Once the lens tube of a microscope has been set along the beam, it must stay there while the instrument is carried about. This part locks it.

The tube is screwed through the stand's wall by an M33 × 1 thread. Take the wall's milled outer face, square to the beam, as zero. The tube's thread ends 9 mm above it in the middle position, and adjustment moves that by 4 mm either way. Above the thread the tube is 30 mm across and goes on to 69 mm, so tools must come down over it.

A cast neck is fitted over everything later and leaves 48.8 mm across just above the face. With its lenses the tube weighs 0.12 kg; at four times its weight that is 0.12 × 9.81 × 4 = 4.7 N. It sits beside the light path, where nothing should shine. We make 3,000 a year.

Tightened against the stand's face, a threaded ring pulls the tube's thread onto one flank and so takes out its play. The 4.7 N from carrying is far below what such a thread holds, so access and adjustment set the sizes.

The ring is 4 mm thick, which gives four turns of M33 × 1. With the tube at its lowest, 5 mm of thread still stands above the face, so the ring is always fully engaged.

It is 39 mm outside. With its edges broken by 0.3 mm, that leaves a bearing face 2.4 mm wide round the thread, and 4.9 mm of air to the neck. Two slots across the top, 2.5 mm wide and 1 mm deep, take a tubular spanner that slides down over the lens tube.

It is turned from aluminium tube, so little metal is wasted on the large bore, and anodised black so that it does not reflect.

CAD program (build123d, mm):

```python
"""Relay lock ring."""

from typing import NamedTuple
from build123d import *

CUT = Mode.SUBTRACT
SPANNER_SLOT = (2.5, 1)  # width and depth


class Round(NamedTuple):
    """A turned piece: (d, z) upward outside and inside, threads (d, pitch, from, to) and grooves (d, from, to)."""
    outside: list
    inside: list = []
    threads: list = []
    grooves: list = []


def steps(*lengths):
    """(d, up to z), (d, up to z), ... as the corners of a stepped profile from z = 0."""
    starts = [0, *(z for _, z in lengths)]
    return [p for (d, z), start in zip(lengths, starts) for p in ((d, start), (d, z))]


RELAY_THREAD = (33, 1)
RELAY_RING = Round(steps((39, 4)), steps((RELAY_THREAD[0], 4)), [(*RELAY_THREAD, 0, 4)])


def rod(at, along, d, length):
    return Solid.make_cylinder(d / 2, length, Plane(at, z_dir=along))


def drill(drills):
    """Cuts the holes from the piece that is being built."""
    for h in drills:
        add(rod(h.at, h.along, h.d, h.depth), mode=CUT)
        if h.pitch:
            add(rod(h.at, h.along, round(h.d - h.pitch, 1), h.depth + 3 * h.pitch), mode=CUT)
        if h.sink:
            add(Solid.make_cone(h.sink / 2, h.d / 2, (h.sink - h.d) / 2, Plane(h.at, z_dir=h.along)), mode=CUT)


def contours(piece, ease=0.3):
    """Outside and inside of a turned piece as (r, z), with the edges broken and plain bore beyond each inside thread."""
    inside = list(piece.inside)
    for d, pitch, start, end in piece.threads:
        ends = [z for across, z in inside if across == d]
        if ends:
            k, core = inside.index((d, ends[0])), round(d - 1.08 * pitch, 1)
            inside[k:k + 2] = [(core, ends[0]), (core, start)] * (start > ends[0]) + [(d, start), (d, end)] + [(core, end), (core, ends[1])] * (end < ends[1])
    rims = [[Vector(d / 2, z) for d, z in side] for side in (piece.outside, inside or [(0, 0), (0, piece.outside[-1][1])])]
    ring, out = rims[0] + rims[1][::-1], []
    for a, b, c in zip([ring[-1], *ring], ring, [*ring[1:], ring[0]]):
        sharp = b.X > (5 if b in rims[1] else 0) and min((a - b).length, (c - b).length) > 0.9 and (b - a).normalized().cross((c - b).normalized()).Z > 0.9
        out.append([b + (a - b).normalized() * ease, b + (c - b).normalized() * ease] if sharp else [b])
    flat = lambda corners: [(round(p.X, 3), round(p.Y, 3)) for corner in corners for p in corner]
    return flat(out[:len(rims[0])]), flat(out[len(rims[0]):])[::-1]


def turned(piece, drills=()):
    outside, inside = contours(piece)
    with BuildPart() as part:
        with BuildSketch(Plane.XZ):
            Polygon(*outside, *inside[::-1], align=None)
            for d, start, end in piece.grooves:
                with Locations((d / 2, start)):
                    Rectangle(50, end - start, align=Align.MIN, mode=CUT)
        revolve(axis=Axis.Z)
        drill(drills)
    return part.part


ring = RELAY_RING

with BuildPart() as part:
    add(turned(ring))
    with Locations((0, 0, ring.outside[-1][1])):
        Box(60, SPANNER_SLOT[0], 2 * SPANNER_SLOT[1], mode=CUT)

result = part.part
```
